- Shelf for a drone's flight electronics, inside the body and above the power board.
- Datum: centre of the body, z up.
- Rests at z = 31 on four posts with M3 threads, on radius 104 at 60, 120, 240 and 300°.
- Carries, stuck on top: a flight controller on a 64 x 56 mm foam pad at the centre; a power module, 46 x 22 mm, at (-25, 66); a receiver, 30 x 44 mm, at (66, -42). Two thin aerials are taped down beside the receiver.
- Two leads with small plugs come up from below, near (0, -54) and (-68, 42).
- Live battery terminals reach z = 14 underneath.
- Six screws on radius 128, one every 60° from +x, must stay reachable from above.
- Dry, but shaken by six motors. 300 a year.

Live terminals below and aerials on top rule out metal: the shelf has to insulate and must not screen the radio. I rout it from 2 mm phenolic laminate, a flat part that needs no tool of its own.

The outline is an octagon, 176 mm wide and 194 long. It covers all three units and the four posts, and its edges stay inside radius 128, so a key still reaches the six screws. The corners are rounded by 8 mm.

Two 20 mm windows let the leads up with their plugs on. They lie just outside the controller and the power module, so each lead comes up beside the unit it serves. The remaining holes are 3.4 mm for the four M3 screws. The underside keeps 17 mm from the terminals.

CAD program (FreeCAD, mm):

```python
"""Deck. Its underside is drawn at z = 0, which is z = 31 from the body's datum."""

from math import cos, radians, sin
import FreeCAD as App
import Part
from FreeCAD import Vector

M3_CLEAR = 3.4


def polar(r, angle, z=0):
    return Vector(r * cos(radians(angle)), r * sin(radians(angle)), z)


DECK_T = 2
DECK_SCREWS = [polar(104, a) for a in (60, 120, 240, 300)]
DECK_CORNERS = [(88, 62), (60, 97)]
DECK_WINDOWS, DECK_WINDOW_D = [(0, -54), (-68, 42)], 20

half = DECK_CORNERS + [(-x, y) for x, y in reversed(DECK_CORNERS)]
plan = [Vector(x, y, 0) for x, y in half + [(-x, -y) for x, y in half]]
deck = Part.Face(Part.makePolygon(plan + plan[:1])).extrude(Vector(0, 0, DECK_T))
corners = [e for e in deck.Edges if abs(e.CenterOfMass.z - DECK_T / 2) < 1e-6]
deck = deck.makeFillet(8, corners)

holes = [Part.makeCylinder(M3_CLEAR / 2, DECK_T, p) for p in DECK_SCREWS]
holes += [Part.makeCylinder(DECK_WINDOW_D / 2, DECK_T, Vector(x, y, 0)) for x, y in DECK_WINDOWS]
deck = deck.cut(holes)

result = deck
Part.show(result)
```
